- Seals a low-voltage porcelain bushing to the lid of an oil transformer.
- Datum: the bushing's axis.
- Lid: flat, with a 56 mm hole.
- Porcelain: a flat flange 100 mm across, and below it a 54 mm spigot that enters the hole.
- A nut on the bushing's stem draws the joint down to a nominal 4 mm between flange and lid.
- Inside: mineral oil up to about 100 °C, at most 0.3 bar. Outside: ventilated kiosk air.
- The brittle flange must be carried evenly, and the spigot must not touch the edge of the hole.
- 480 a year.

Hot mineral oil rules out EPDM, which swells in it. NBR resists it and comes as sheet, so the ring is cut with a steel-rule die, a cheap tool that pays at 480 a year.

The outside is 100 mm, as large as the flange, so the porcelain rests on rubber right to its rim and cannot tip on an edge. The bore is 54 mm, the size of the spigot. The ring therefore centres itself on the bushing, and its inner 1 mm reaches past the edge of the lid's hole. It does not centre the bushing in the lid, though: a flat ring slides along with the spigot, whose gap of 1 mm all round can close on one side until the porcelain touches the edge. So the bushing is centred as it is fitted: a 110 mm circle is first traced on the lid, round a template that plugs the hole, and the flange is kept 5 mm inside it all round while the nut is tightened. A spigot that touches the edge shows as 4 mm on one side and 6 mm on the other. The squeezed rubber then holds the bushing in place.

The free choice is thickness. At 4.8 mm, drawn down to 4, the rubber gives 0.8 mm, or 17 %. That is enough to follow small waves in the lid and the glaze without a heavy pull on the porcelain. The face is 23 mm wide, ample for 0.3 bar.

The part in CadQuery (millimetres):

```python
"""LV gasket."""

import cadquery as cq

LV_HOLE_D = 56
BUSHING_GASKET_T = 4.8  # before the porcelain squeezes it

outside = 100
bore = LV_HOLE_D - 2  # the spigot's size: centres the ring on the bushing, not the bushing in the lid
height = BUSHING_GASKET_T

result = cq.Workplane("XY").circle(outside / 2).circle(bore / 2).extrude(height)
```
